- Underside of a toy robot's forearm; the same piece serves both arms, 400,000 a year.
- Datum: centre of the elbow's ball, x toward the hand, z = 0 at the seam, this half below it.
- Upper half: a post 3.9 mm across comes down to z = -3 at x = 6.5, ready for a 2 mm tapping screw 8 mm long. Its side walls have notches for keys, cut right through, 6.2 mm long, centred at x = 8 and 2.8 mm high. Two heels on its wrist collar, 1.2 mm across at x = 11.65 and y = ±4, end 0.05 mm above this half's rim; they land on it when the ball pries, and keep the halves from rocking open about the screw.
- A soft ring on the post fills z = -2 to 2.
- Elbow: 7 mm ball with a 34° conical neck, swinging 70° either way.
- Wrist: peg with a 4.2 mm neck and a 6.2 mm head behind a collar at x = 10.9 to 12.4.
- Under a 90 N pull on the arm the ball pries the halves apart with about 36 N.

This half takes the screw's head, so its strength sits round the screw. The head seats 4.2 mm below the seam in a 4.3 mm recess, inside a tube 6.3 mm across. From there the screw puts 6.8 mm of thread in the post. A rib 2.4 mm thick ties the tube to the elbow and wrist walls, which keeps the lip at the ball from bending away. It can be that thick because this face is turned down.

A 4.2 mm socket takes the post's end and lines up the halves. Two side keys, 1.5 mm thick, rise 2.6 mm into the upper half and keep the halves from sliding lengthwise or twisting about the post. They don't hold the walls sideways, for their notches are open inside and outside.

It is symmetrical left to right, so one ABS mould serves both arms.

The part in CadQuery (millimetres):

```python
"""Forearm bottom."""

import math
import cadquery as cq

BOSS_DRAFT = 1.2
WALL = 1.4
SEAM = 0.1  # each rim stands back by this, so that the spigots seat first and the screws load the joints
PLAY = 0.1
CLEAR_D = 2.3
RECESS_D = 4.3
SPIGOT_H = 1
BALL_D = 7
MOUTH_BEVEL = 4
ARM_CONE = 34  # half angle of the upper arm's neck, which widens from the ball to a collar; it is the stop
FOREARM_LENGTH = 13
FOREARM = [(0, -5), (2.4, -4.2), (4.9, -0.8), (7, 3.4), (7.7, 7.2), (7.6, 11.2)]  # radius, along
CUFF_R, CUFF_RECESS = 7.8, 0.6
ELBOW_BEND, ELBOW_SLOT = 70, 35  # the slot's half angle
KEY_X, KEY_L, KEY_H, KEY_FACE, KEY_T = 8, 6, 2.6, 7.5, 1.5  # the step in the forearm's seam
FOREARM_SCREW_X, FOREARM_SEAT, FOREARM_TUBE_D = 6.5, 4.2, 6.3
FOREARM_RIB = 2.4  # keeps the elbow's lips shut on the ball under a pull
FOREARM_HOLLOW = [(2.1, 3.2), (3.3, 5.9), (10.7, 5.9)]  # half its plan, between the elbow's wall and the wrist's
WRIST_D = 4.2
WRIST_HEAD_D = 6.2
WRIST_COLLAR = 1.5
WRIST_HEAD_L = 1.4
RING_L = 4
RING_POST_D = 4
DRUM_R = 6.1
UP, DOWN = (0, 0, 1), (0, 0, -1)
SIDES = (1, -1)


def tan(degrees):
    return math.tan(math.radians(degrees))


def polar(radius, degrees):
    return radius * math.cos(math.radians(degrees)), radius * math.sin(math.radians(degrees))


def pin(z, d, length, flare):
    """A drafted pin or hole on the screw's axis, d across where it starts; it runs down."""
    at = (FOREARM_SCREW_X, 0, z)
    if flare:
        return cq.Solid.makeCone(d / 2, d / 2 + length * tan(flare), length, at, DOWN)
    return cq.Solid.makeCylinder(d / 2, length, at, DOWN)


def bar(at, along, width, height, length, r, flare):
    """A drafted bar or pocket with round corners, width by height where it starts."""
    grow = 2 * length * tan(flare)
    start = cq.Sketch().rect(width, height).vertices().fillet(r)
    end = cq.Sketch().rect(width + grow, height + grow).vertices().fillet(r)
    return (
        cq.Workplane(cq.Plane(at, (1, 0, 0), along))
        .placeSketch(start, end.moved(cq.Location((0, 0, length))))
        .loft(ruled=True)
    )


def mouth_wall(half_angle, far):
    """One wall of the opening in which a stem swings, along the opening and across it. Its edge is bevelled, so that the stop lies further out."""
    return [
        polar(2, half_angle + MOUTH_BEVEL),
        polar(BALL_D / 2, half_angle + MOUTH_BEVEL),
        polar(BALL_D / 2 + 0.5, half_angle),
        polar(far, half_angle),
    ]


def forearm_body(grow=0.0):
    side = [(x - grow * (x < 0), r + grow * (r > 0)) for r, x in FOREARM]
    return (
        cq.Workplane("XZ")
        .moveTo(*side[0])
        .spline(side[1:], includeCurrent=True)
        .threePointArc((FOREARM_LENGTH - 1, CUFF_R + grow), (FOREARM_LENGTH, CUFF_R - 1 + grow))
        .lineTo(FOREARM_LENGTH + 0.2, 0)
        .close()
        .revolve(360, (0, 0, 0), (1, 0, 0))
    )


def elbow_slot():
    """The slot round the back of the forearm, in which the upper arm swings; its ends are the elbow's stops."""
    end = [(-x, y) for x, y in mouth_wall(ELBOW_BEND + ARM_CONE + 1, 15)]
    plan = [*end, (-14, end[-1][1])]
    plan += [(x, -y) for x, y in plan[::-1]]
    sections = [
        cq.Wire.makePolygon([cq.Vector(x + z * tan(1), y, z) for x, y in plan], close=True)
        for z in (-10, 10)
    ]
    cheek = mouth_wall(ELBOW_SLOT, 14)
    swing = (
        cq.Workplane("XZ")
        .polyline(cheek + [(r, -z) for r, z in cheek[::-1]])
        .close()
        .revolve(360, (0, 0, 0), (0, 1, 0))
    )
    return cq.Workplane(obj=cq.Solid.makeLoft(sections, True)).intersect(swing)


def forearm_room():
    cuff = FOREARM_LENGTH - CUFF_RECESS
    collar, head, neck = cuff - WRIST_COLLAR, WRIST_HEAD_D / 2 + PLAY, WRIST_D / 2 + PLAY
    floor = RING_L / 2 + PLAY

    hollow = (
        cq.Workplane("XY", origin=(0, 0, -1))
        .polyline([(x, -y) for x, y in FOREARM_HOLLOW] + FOREARM_HOLLOW[::-1])
        .close()
        .extrude(9, taper=1)
        .rotate((0, 0, 0), (1, 0, 0), 180)
    )
    wrist = (
        cq.Workplane("XZ")
        .polyline([
            (collar - WRIST_HEAD_L - 0.3, 0),
            (collar - WRIST_HEAD_L - 0.2, head),
            (collar - 0.03, head),
            (collar, neck),
            (cuff, neck),
            (cuff + 0.1, DRUM_R + 0.2),
            (cuff + 2, DRUM_R + 0.3),
            (cuff + 2, 0),
        ])
        .close()
        .revolve(360, (0, 0, 0), (1, 0, 0))
    )
    ball = cq.Workplane("XY").sphere((BALL_D + PLAY) / 2).rotate((0, 0, 0), (0, 0, 1), 40)
    above = cq.Workplane("XY", origin=(0, 0, -SEAM)).box(300, 300, 150, centered=(True, True, False))

    room = (
        forearm_body(-WALL)
        .intersect(hollow)
        .cut(pin(-floor, FOREARM_TUBE_D, 6, 1))
        # ties the tube to both walls
        .cut(bar((FOREARM_SCREW_X, 0, -floor - 0.3), DOWN, 12, FOREARM_RIB, 6, r=0.4, flare=1))
        .union(elbow_slot())
        .union(ball)
        .union(above)
        .union(wrist)
        .union(pin(0, RING_POST_D + 2 * PLAY, RING_L / 2 + SPIGOT_H, -0.7))
        .union(pin(0, CLEAR_D, FOREARM_SEAT + 0.5, 0))
    )
    for side in SIDES:
        at = (KEY_X, side * (KEY_FACE - KEY_T / 2), -1)
        room = room.cut(bar(at, UP, KEY_L, KEY_T, KEY_H + 1, r=0.2, flare=-3))
    return room


skin = forearm_body().cut(pin(-FOREARM_SEAT, RECESS_D, 25, BOSS_DRAFT))
room = forearm_room()

result = skin.cut(room)
```
